Liquid for a spraying drone's nozzle travels the last stretch through this part, which also holds the nozzle out beyond the motor.

Datum: radii from the drone's centre, depths below the arm's axis.
- Supports: two soft bushes with 10 mm bores, at radii 676 and 724, depth 30.5.
- Supply end: a union at radius 646, depth 30.5, which takes 20 mm of 10 mm tube.
- Nozzle end: a compression fitting, upright, at radius 887. Its mouth is at depth 60, and it takes 21 mm of 10 mm tube.
- Hanging mass: nozzle and fitting, 0.13 kg.
- A careless hand may push the nozzle with 50 N; it must spring back.
- 0.8 L/min at up to 4 bar.
- Pesticides inside and out, with rotor vibration from 50 Hz up.
- 400 a year.

The pipe can be its own bracket, so one bent tube does both jobs. Its ends must suit 10 mm fittings, which leaves the wall and the metal to choose.

I take 304 stainless with a 1 mm wall. It resists the chemicals, and the fittings' ferrules grip it without crushing it. The hand's 50 N acts 163 mm beyond the outer bush: 8.2 N m on 58 mm³ is 140 MPa, under the yield of about 205. The hanging mass alone gives under 4 MPa.

The 8 mm bore passes 0.8 L/min at 0.27 m/s, so it costs hardly any pressure.

There is one bend, a right angle of 30 mm radius, three times the diameter. It ends 0.5 mm inside the mouth of the nozzle's fitting, so the nozzle hangs as high as this radius allows. Along their centre lines, the level leg measures 241 mm to the corner and the upright one 50.5 mm.

The part in CadQuery (millimetres):

```python
"""Lance. The origin is the centre of its supply end, at radius 646 and depth 30.5; x runs outward along the arm and z up."""

import cadquery as cq

HUB_GAP = 40
LANCE_D, LANCE_WALL, LANCE_BEND, LANCE_START = 10, 1, 30, 646
HOLDER_BORE = 16
HOLDER_WALL = 2.5
HOLDER_R = HOLDER_BORE / 2 + HOLDER_WALL
LANCE_DROP = HUB_GAP / 2 + HOLDER_R
NOZZLE_R, NOZZLE_DROP = 887, 84
FITTING_H, FITTING_INSERT = 24, 21
LANCE_CORNERS = [(0, 0, 0), (NOZZLE_R - LANCE_START, 0, 0), (NOZZLE_R - LANCE_START, 0, LANCE_DROP - NOZZLE_DROP + FITTING_H - FITTING_INSERT)]
points = LANCE_CORNERS
d = LANCE_D
wall = LANCE_WALL
radius = LANCE_BEND

end_x, _, end_z = points[-1]
path = (
    cq.Workplane("XZ")
    .moveTo(0, 0)
    .lineTo(end_x - radius, 0)
    .tangentArcPoint((end_x, -radius), relative=False)
    .lineTo(end_x, end_z)
)

tube = cq.Workplane("YZ").circle(d / 2).circle(d / 2 - wall).sweep(path)

result = tube
```
